A machine's drive is covered by two sheet-steel half shells that meet down the middle. Each half needs a flat rear panel, so 60 a year.

Take the panel's lower corner at the parting line as zero, with x outward and z up:
- The shell's 1.9 mm side sheets meet the panel along a line through (212, 0), (209, 175) and (154, 793), where they are welded and ground flush.
- M6 screws hold it to the frame at (135, 100) and (135, 640), through spacers welded to its inner face.
- A boss for the cover's earth lead, 15.9 mm across, is welded to its inner face at (185, 50). It needs no hole in the panel.
- The left half mirrors the right.

The panel carries only its share of the cover and the earth lead's end. Hands touch it when the cover comes off.

Nothing here needs a bend. The panel is one laser-cut blank of 1.9 mm DC01, the same thickness as the sheets it is welded to.

The outline has no handed feature, so turning the blank over gives the panel for the other half. This means either face may end up at the root of the weld. A large edge break would open that root, so the edges are broken by only 0.2 mm, enough to take off the sharpness. The parting edge stands back 0.1 mm from the middle, which leaves 0.2 mm between the two panels as drawn. That alone does not keep them apart, since the screw holes let each half shift by 0.3 mm: push the halves outward before the screws are tightened.

The two screw holes are 6.6 mm, which gives the M6 screws a little room to line up the welded shell with the frame.

The model, in CadQuery:

```python
"""Housing back. The brief's zero lies at (0, 1050) here and its z runs along y; the thickness runs along z, from 0."""

import cadquery as cq

T2 = 1.9
CLEAR = {4: 4.5, 5: 5.5, 6: 6.6, 8: 9, 10: 11, 12: 13.5, 14: 15.5, 16: 18}

RAIL_V = 135
SKIN_BACK, SKIN_X, SKIN_BULGE = 1748, 244, 338  # inner faces
SKIN_LOW, SKIN_HIP, SKIN_SHOULDER, SKIN_TOP = 1050, 1225, 1685, 1843
SKIN_NAPE, SKIN_HEEL, SKIN_FOOT_X = 1598, 1678, 254
SIDE_NAPE, SIDE_BACK = 1465, 1533
SEAM = 0.1
BACK_BREAK = 0.2  # one back serves both halves, so either face may lie at the weld's root: its edges are broken less
BACK_SCREWS_Z = (1150, 1690)


def skin():
    """Corners of one half of the housing."""
    lean = (SIDE_BACK - SIDE_NAPE) / (SKIN_SHOULDER - SKIN_HIP)
    taper = (SKIN_NAPE - SIDE_NAPE + lean * (SKIN_TOP - SKIN_SHOULDER)) / (SKIN_BULGE - SKIN_X)
    return {
        "back top": (SKIN_X - (SKIN_BACK - SKIN_NAPE) / taper, SKIN_BACK, SKIN_TOP),
        "back hip": (SKIN_BULGE - (SKIN_BACK - SIDE_BACK) / taper, SKIN_BACK, SKIN_HIP),
        "back low": (SKIN_FOOT_X - (SKIN_BACK - SKIN_HEEL) / taper, SKIN_BACK, SKIN_LOW),
    }


edge = BACK_BREAK

corners = skin()
seam = [corners[name][::2] for name in ("back low", "back hip", "back top")]
outline = [(x + SEAM, y) for x, y in [(0, SKIN_LOW), *seam, (0, SKIN_TOP)]]

result = (
    cq.Workplane("XY")
    .polyline(outline)
    .close()
    .extrude(T2)
    .faces("|Z")
    .edges()
    .chamfer(edge)
    .faces(">Z")
    .workplane(origin=(0, 0, 0))
    .pushPoints([(RAIL_V, y) for y in BACK_SCREWS_Z])
    .hole(CLEAR[6])
)
```
